Switchboard sections are bolted together through slots in the sides of their posts, and each slot that isn't used has to be closed. The slot is 24 x 10 mm with 2 mm corner radii, in powder-coated steel 2.5 mm thick, and the space behind it is clear for 15 mm. The closure is pushed in by hand from outside, stays put in a warm indoor room, and must come out again with a screwdriver when another section is added. A section has 24 of these slots, so we need 24,000 a year. It should be flame-retardant, as everything in the enclosure is.

At 24,000 a year a moulded snap-in cap is the cheapest closure, and flame-retardant PA6 is tough enough for its legs. The cap is 27 x 13 mm and laps the slot by 1.5 mm all round.

Two legs, 0.9 mm thick, bear on the slot's ends, and their barbs catch 0.4 mm behind the sheet. The barb's ledge lies 2.8 mm down, which leaves room for the paint. The legs spring from the cap's roof, 2.5 mm above the post, and not from its rim. That makes them about 5.5 mm long to the barb, and the strain on entry is 1.5 x 0.9 x 0.42 / 5.5², about 2%. From the rim it would be near 6%.

The cap is open at both ends, so a screwdriver can get under it. The same openings let two slides in the mould form the barbs.

CAD program (build123d, mm):

```python
"""Slot plug. Closes a joining slot that isn't used. About its seat on the post; two legs spring from the cap's roof and catch behind the sheet."""

from math import radians, tan
from build123d import *

DRAFT = 1
STEEP_DRAFT = 5
JOIN_SLOT = (10, 24)
PLUG, PLUG_R, PLUG_EDGE = (27, 13, 4.5), 2, 1
PLUG_WALL, PLUG_LEG, PLUG_BARB, PLUG_PLAY = 2, (0.9, 5.8, 6), (0.45, 2.8, 0.5), 0.03  # leg: thick, wide, deep; barb: reach, depth, land


def block(xs, width, zs, ys=(0,), draft=0, mode=Mode.ADD, r=0):
    """Adds or cuts blocks between two x, centred on each y, which narrow by the draft from the first z to the second."""
    with BuildSketch(Plane.XY.offset(zs[0])) as plan:
        with Locations(*[((xs[0] + xs[1]) / 2, y) for y in ys]):
            RectangleRounded(abs(xs[1] - xs[0]), width, r) if r else Rectangle(abs(xs[1] - xs[0]), width)
    rise(plan, zs, draft, mode)


def rise(plan, zs, draft, mode):
    extrude([f if zs[1] > zs[0] else -f for f in plan.sketch.faces()], amount=abs(zs[1] - zs[0]), taper=draft, mode=mode)


def about(middle, length):
    return middle - length / 2, middle + length / 2


(length, width, high), (thick, leg_w, leg_l), (reach, ledge, land) = PLUG, PLUG_LEG, PLUG_BARB
outer, roof = JOIN_SLOT[1] / 2 - PLUG_PLAY, high - PLUG_WALL
inner = outer - thick
toe = inner + (roof + leg_l) * tan(radians(DRAFT))
with BuildPart() as cap:
    block(about(0, length), width, (0, high), draft=STEEP_DRAFT, r=PLUG_R)
    fillet(cap.edges().group_by(Axis.Z)[-1], PLUG_EDGE)
    block(about(0, 2 * length), width - 2 * PLUG_WALL, (0, roof), draft=DRAFT, mode=Mode.SUBTRACT)  # open at both ends for a screwdriver
    fillet(cap.faces().filter_by(Plane.XY).sort_by(Axis.Z)[-2].edges().filter_by(Axis.X), PLUG_WALL / 4)
with BuildPart() as plug:
    with BuildSketch(Plane.XZ):
        Polygon((inner, roof), (toe, -leg_l), (outer - reach / 2, -leg_l), (outer + reach, -ledge - land), (outer + reach, -ledge),
                (outer, -ledge), (outer, roof), align=None)
        mirror(about=Plane.YZ)
    extrude(amount=leg_w / 2, both=True)
    block(about(0, length), leg_w, (roof, -leg_l), draft=DRAFT, mode=Mode.INTERSECT)
    add(cap.part)
    ceiling = plug.faces().filter_by(Plane.XY).sort_by(Axis.Z)[-2]
    fillet([edge for root in ceiling.inner_wires() for edge in root.edges().filter_by(Axis.Y)], PLUG_WALL / 4)

result = plug.part
```
